- Bright ring round the lens of a quadcopter's camera. It also holds the lens in the housing.
- Datum: rim of the housing's nose; distances run forward along the lens axis.
- Housing: two halves that close on a 22.2 mm hole in a wall 1.2 thick. The nose is 30 across, and its face is a shallow cone that lies at +0.13 at the hole's edge.
- Lens barrel: 13 across, tip at +1.95. A shoulder on it, 14 across, faces forward at -3.35. The barrel enters from behind and is glued.
- Load: the lens module, 2.5 g, and bumps on the nose when the craft lands badly.
- The face should look like polished metal and not stand out more than 4 mm.
- Sun and dust, dry. 100,000 a year.

Since the housing closes in two halves, the ring can be trapped between them and needs no screws. A neck 22 across sits in the hole, between the front flange and a lip that reaches 0.8 mm past the hole's edge. The groove is 1.4 wide for the 1.2 wall.

The flange is 29.5 across, just inside the nose, and 2.2 thick, so a bump on the face passes into the housing wall and not into the lens.

A sleeve in the middle guides the barrel. It is moulded 13.14 at the front and 13.32 at the back, which centres the lens and leaves draft, and its end meets the barrel's shoulder, which sets the depth before the glue hardens. A ring-shaped hollow between sleeve and neck keeps the walls near 1.2.

The material is ABS, chrome plated after moulding. The plating adds 0.03 to 0.04 a face, so a sleeve moulded at 13.06 could shrink to 12.98 and not take the 13 mm barrel. The bore is therefore moulded 0.08 wider than it has to end up: plated, it is 13.06 to 13.08 at the front. Two slides form the groove.

The model, in OpenSCAD:

```openscad
// Bezel. Along z; the face looks up. z = 0 is the flange's back, 0.15 in front of the datum.

$fn = 96;

BEZEL_D = 29.5;
BEZEL_THICK = 2.2;
BEZEL_NECK = 22;
EYE_D = 13;
PLATING = 0.04;  // chrome on each face, at most; the sleeve is moulded wider by this all round

r = BEZEL_D / 2;
neck = BEZEL_NECK / 2;
eye = EYE_D / 2 + PLATING;

module bezel() {
    rotate_extrude()
        polygon([
            [eye + 0.03, BEZEL_THICK],
            [r - 1.4, BEZEL_THICK - 0.2],
            [r, 0.8],
            [r, 0],
            [neck, 0],
            [neck, -1.4],
            [neck + 0.9, -1.4],
            [neck + 0.9, -2.6],
            [neck - 1.2, -2.6],
            [neck - 1.3, 0.6],
            [eye + 1.3, 0.6],
            [eye + 1.2, -3.5],
            [eye + 0.12, -3.5]
        ]);
}

bezel();
```
